A row of countersunk M2.5 screws runs round a robot arm's painted link and would collect sanding dust in its sockets. This part covers that row. The link is 78 mm in diameter and smooth. The screw heads are 5.6 mm across and sit just below its surface in countersinks 6.1 mm wide, centred 5.25 mm from the seam where the next link turns past, so nothing may touch the seam. Fitters take it off and put it back by hand each time they open the joint. It sees sun, rain and grit, and carries no load. A true watertight seal lies deeper in the joint. The robots need 100 a year.

A stretched rubber ring needs no fastener and comes off with a fingernail. Silicone keeps its stretch in sun and rain. I cut the rings from tube, which needs no mould for a hundred a year.

The ring is 8 mm wide as it sits. A width of 6 mm would cover the 5.6 mm heads with 0.2 mm to spare on each side, but it is too narrow for the countersinks: 0.05 mm of each rim would stay open on both sides, and more where the ring is put on a little askew, so fine dust would still get to the sockets. At 8 mm it laps each rim by 0.95 mm and still keeps 1.25 mm from the seam. The stretch narrows it by about 2%, so it is cut 8.2 mm wide. At 0.8 mm thick the ring stands little proud, so it doesn't catch on things, and it still lies flat over the sockets.

The sizes are given as the ring sits on the link: 77.96 mm inside and 79.6 outside. To hold by its own stretch it comes from tube with a free bore about 4% smaller, 74.9 mm. The edges are left square, as cut.

The part in CadQuery (millimetres):

```python
"""Band L."""

import cadquery as cq

skin = 78  # the link's outside diameter
BAND_WIDTH, BAND_THICK = 8, 0.8  # as it sits; it laps the countersinks, which are 6.1 wide


def make_band(skin):
    """Silicone, stretched over a row of radial screws. z = 0 is the middle of its width, over the screws' centres, 5.25 from the seam."""
    return (
        cq.Workplane("XY")
        .workplane(offset=-BAND_WIDTH / 2)
        .circle(skin / 2 + BAND_THICK)
        .circle((skin - 0.04) / 2)
        .extrude(BAND_WIDTH)
    )  # drawn as it sits; it is cut from tube with a bore about 4% smaller


result = make_band(skin)
```
